A robot's sheet tub has inward flanges along the top of its two sides, but none across its ends. The lid's foam gasket needs a seat there too.

Measure from the tub's middle. The end wall is 3 mm thick, with its outer face at 292. It is flat to 127 either side of the centre line and then turns back at 45°. The side flanges are 3 mm thick, stop at 258, and have their inner edges 134 from the centre line. The gasket is 24 wide, measured inward from the tub's outside. One M5 lid screw comes down on the centre line at 276 and needs a thread.

The joint is outdoors and must not leak. Both ends need one: 200 a year.

The gasket needs one level, unbroken seat, so this piece carries the flange on round the end. I cut it flat from 3 mm 5052-H32, the flange's own thickness, and weld it flush to wall and flanges. A flange bent from the wall itself would have to be mitred at both 45° corners.

The outer edge follows the wall's inside face. The inner edge runs 26 mm in from the tub's outside, 2 mm beyond the gasket, so this piece and the wall's top edge together bear the foam's full width. That leaves a band 23 mm wide. Its ends are cut square at 258, where they butt against the side flanges. Just past that joint the foam isn't borne over its full width: its inner edge still runs at 45°, from 127 off the centre line, while the flange begins at 134. A triangle of foam with 7 mm legs hangs free at each corner. The seat is still 19 mm wide there and unbroken, so I accept it.

A 6.4 mm hole at 276 takes an M5 clinch nut from below, because 3 mm of aluminium alone gives the lid screw under four turns.

CAD program (OpenSCAD, mm):

```openscad
// Gasket land. Welded flush inside an end wall's top edge, it carries the tub's flange on round the end

$fn = 96;

CLINCH_D = 6.4;  // shank
TUB_T = 3;
// half width, half length, half lengths of a side and of an end's flat
TUB_HALF = 160;
TUB_END = 292;
TUB_SIDE = 258;
TUB_FACE = 127;
TUB_FLANGE = 26;
DECK_SCREW_IN = 16;
LAND_SCREW = [0, -(TUB_END - DECK_SCREW_IN)];

module tub_outline(inset = 0, r = 6) {
    half = TUB_HALF - inset;
    end = TUB_END - inset;
    face = TUB_FACE - inset * tan(22.5);
    quarter = [[half, end - half + face], [face, end]];
    half_way = concat(quarter, [for (i = [1, 0]) [-quarter[i].x, quarter[i].y]]);
    offset(r = r)
        offset(delta = -r)
            polygon(concat(half_way, [for (p = half_way) -p]));
}

linear_extrude(TUB_T)
    difference() {
        intersection() {
            tub_outline(TUB_T, TUB_T);
            translate([-TUB_HALF, -TUB_SIDE - TUB_END])
                square([2 * TUB_HALF, TUB_END]);
        }
        tub_outline(TUB_FLANGE);
        translate(LAND_SCREW)
            circle(d = CLINCH_D);
    }
```
